The floor of a drone's camera tray is a 1.5 mm sheet, 123 mm long and 41 mm wide, hung between two upright end plates, and it is too limp for a 150 g camera that lands with about 24 N; this part has to stiffen it from below. From the middle of the floor's underside: the floor has two slots, 18 by 1.7 mm, along its length at 22 mm to each side, and the end plates have upright slots, 5 by 1.7 mm, centred 6.2 mm below that face. A nut at each end of the floor stands 2.5 mm out from the face, within the last 8 mm. The room below is 11 mm before the tray loses ground clearance. Volume: 1,000 a year.

A strip on edge does this for little mass. At 9.5 mm high and 1.5 mm thick it has 1.5 × 9.5³ / 12 = 107 mm⁴, against 41 × 1.5³ / 12 = 11.5 mm⁴ for the bare floor. It also stays inside the 11 mm of room.

Without its tabs it is 123 mm long, as is the gap between the end plates, but it has no shoulders to seat on them: an end tab and its reliefs take 1.6 + 3.6 + 1.6 = 6.8 mm, and the edge below the notch has only 6.7 mm. What is left there are feather edges, which may chip without harm. Two 16.6 mm tabs enter the floor, and its round-ended slots hold the strip lengthwise, within 0.25 mm each way. One 3.6 mm tab at each end enters the end plate, 6.2 mm from the floor, which keeps the strip from folding over.

The upper corners, next to the floor's nuts, are notched 8 × 2.8 mm to clear them.

The strip has no screws of its own; once the end plates are screwed to the floor it cannot get out. It is routed from phenolic laminate like the rest of the tray.

CAD program (OpenSCAD, mm):

```openscad
// Stiffener, drawn upside down: the origin is at the middle of the floor's underside, and +y points down in use.

$fn = 96;
eps = 0.01;

T = 1.5;  // every plate; the laminate comes within 0.15
RELIEF_R = 0.8;  // least inside radius
TAB_SHORT = 1.4;  // a tab is this much shorter than its round-ended slot, so that the thickest sheet clears at its corners
TAB_LEAD = 0.4;
LONG_SLOT = 18;
TRAY_L = 123;
STIFFENER_H = 9.5;
STIFFENER_NOTCH = [8, 2.8];
STIFFENER_SLOT = 5;
STIFFENER_TAB_H = 6.2;
STIFFENER_TAB_X = 22;
SIDES = [-1, 1];

// A place on a plate's edge; inward is the bearing, in degrees, of the way into the plate.
module on_edge(x, y, inward) {
    translate([x, y]) rotate(inward - 90) children();
}

module at_floor_tabs() {
    for (side = SIDES) on_edge(side * STIFFENER_TAB_X, 0, 90) children();
}

module at_end_tabs() {
    for (side = SIDES) on_edge(side * TRAY_L / 2, STIFFENER_TAB_H, 90 + 90 * side) children();
}

// A tab with a lead-in.
module tab(slot_length, depth = T) {
    half = (slot_length - TAB_SHORT) / 2;
    polygon([
        [half, eps], [-half, eps],
        [-half, TAB_LEAD - depth], [TAB_LEAD - half, -depth],
        [half - TAB_LEAD, -depth], [half, TAB_LEAD - depth]
    ]);
}

// Relief at a tab's root, so that the shoulder seats.
module tab_relief(slot_length) {
    half = (slot_length - TAB_SHORT) / 2;
    for (side = SIDES) translate([side * (half + RELIEF_R), 0]) circle(RELIEF_R);
}

module window(size, r) {
    offset(r = r) square([size[0] - 2 * r, size[1] - 2 * r], center = true);
}

module stiffener() {
    linear_extrude(T) difference() {
        union() {
            translate([-TRAY_L / 2, 0]) square([TRAY_L, STIFFENER_H]);
            at_floor_tabs() tab(LONG_SLOT);
            at_end_tabs() tab(STIFFENER_SLOT);
        }
        for (side = SIDES)
            translate([side * TRAY_L / 2, 0]) window(2 * STIFFENER_NOTCH, 1);  // over the floor's nuts
        at_floor_tabs() tab_relief(LONG_SLOT);
        at_end_tabs() tab_relief(STIFFENER_SLOT);
    }
}

stiffener();
```
